- Softens the end of the opening stroke in a small air cylinder.
- Sits on the flat front of the piston, a 15 mm boss with a 0.3 mm edge chamfer and an 8 mm rod through its middle, with a 0.4 mm fillet at the rod's root, and must stay there.
- Strikes a flat bronze face, 15.4 mm across, with an 8.6 mm opening for the rod.
- With the piston fully back, the two faces are 21.3 mm apart. At least 19.5 mm of that must remain as stroke.
- Arrives at about 150 mm/s, then holds 220 N for as long as the air is on.
- Greased surroundings, -20 to 70 °C, 5 million strokes. Yearly need: 1,500.

Grease and temperature point to nitrile rubber. The pad has to stop a blow without eating the stroke, so it is a flat ring 1.5 mm thick, which leaves 19.8 mm. Held thrust spreads over about 102 mm² of contact, or 2.2 MPa, so a hard grade of 90 Shore A is used to limit creep.

The outside is 14.5 mm, which stays within the 15 mm boss and covers its flat face up to the chamfer. An 8 mm hole would centre it on the rod, but its square edge would land on the fillet, which reaches out to a diameter of 8.8 mm, and the pad couldn't lie flat for bonding. The hole is therefore 9 mm, and a cup that slides on the rod centres the pad by its outside and presses it down. A flat ring without features can be cut from strip with a steel-rule die, and no mould is needed.

The model, in build123d:

```python
"""Shock pad."""

from build123d import *

ROD_D = 8
PISTON_BOSS_D = 15
PAD_D, PAD_HOLE, PAD_THICK = PISTON_BOSS_D - 0.5, ROD_D + 1, 1.5  # bonded to the boss, clear of the fillet at the rod's root

with BuildPart() as pad:
    with BuildSketch():
        Circle(PAD_D / 2)
        Circle(PAD_HOLE / 2, mode=Mode.SUBTRACT)
    extrude(amount=PAD_THICK)

result = pad.part
```
